- Connects a servo's horn to a flat fin ray in a swimming robot.
- Datum: the servo shaft's axis, at the ray's centre line.
- Horn: 20 mm across, its face 4.5 mm to one side of the ray's centre line. It has four M3 threads on a 14 mm circle and an 8 mm pilot 1.5 high. It lies on the left in some places and on the right in others.
- The horn's own M3 cap screw, with a 5.5 mm head, must be reachable after fitting.
- Ray: 18 mm wide, starting 13 mm out. Its packing's underside lies 2.25 mm below the axis. M3 screws come from above at 18 and 28 mm.
- Torque: 4.9 N m when the fin is blocked.
- Chlorinated water; 35 a year.

A round hub, 20 mm across and 9 mm wide, matches the horn. Its 8 mm bore fits the pilot, which centres the arm, and goes right through, so a key reaches the horn's screw. Four 3.4 mm holes take the arm's own screws, at 4,900 / (4 × 7) = 175 N each.

The bore is chamfered at both ends and the arm is the same from either side. One piece therefore serves all seven drives.

The tongue lies below the axis, which puts the ray level with the shaft. It is 6 mm deep and reaches 33 mm, 5 mm past the outer screw. At the inner M3 hole 6 mm of width remain: 4,900 / (6 × 6² / 6) = 136 MPa, about half of what 6061 bears. Where tongue and hub meet, 3 mm fillets spread the stress.

The hub and tongue share one outline, which is easily milled from flat bar.

CAD program (build123d, mm):

```python
"""Arm. A hub on the horn's pilot, and a tongue under the ray."""

import math
from build123d import *

HORN_D = 20
HORN_PCD = 14
PILOT_D = 8
HORN_HOLES = [(HORN_PCD / 2 * math.cos(math.radians(a)), HORN_PCD / 2 * math.sin(math.radians(a))) for a in range(45, 360, 90)]
ARM_W = 9
ARM_L = 33
TONGUE_Z = -2.25
TONGUE_T = 6
RAY_HOLES = (18, 28)
CLEAR = {3: 3.4, 4: 4.5, 8: 8.2}  # clearance holes
UP = (0, 0, 1)
HANGING = (Align.CENTER, Align.CENTER, Align.MAX)


def facing(point, out):
    """The place of a hole's mouth, a screw or an insert, with z out of the face."""
    return Location(Plane(point, z_dir=out))


def bore(places, d, depth, mode=Mode.SUBTRACT):
    """A round hole, or with Mode.ADD a boss, that runs in from each place."""
    with Locations(*places):
        Cylinder(d / 2, depth, align=HANGING, mode=mode)


with BuildPart() as arm:
    with BuildSketch(Plane.XZ) as side:
        Circle(HORN_D / 2)
        with Locations((0, TONGUE_Z)):
            Rectangle(ARM_L, TONGUE_T, align=(Align.MIN, Align.MAX))
        fillet([v for v in side.vertices() if v.Y < 0 and 1 < v.X < ARM_L - 1], 3)
        fillet(side.vertices().group_by(Axis.X)[-1], 1)
        Circle(PILOT_D / 2, mode=Mode.SUBTRACT)
        with Locations(*HORN_HOLES):
            Circle(CLEAR[3] / 2, mode=Mode.SUBTRACT)
    extrude(amount=ARM_W / 2, both=True)
    chamfer([e for e in arm.edges().filter_by(GeomType.CIRCLE) if abs(e.radius - PILOT_D / 2) < 0.01], 0.4)
    bore([facing((x, 0, TONGUE_Z), UP) for x in RAY_HOLES], 3, TONGUE_T)  # M3

result = arm.part
```
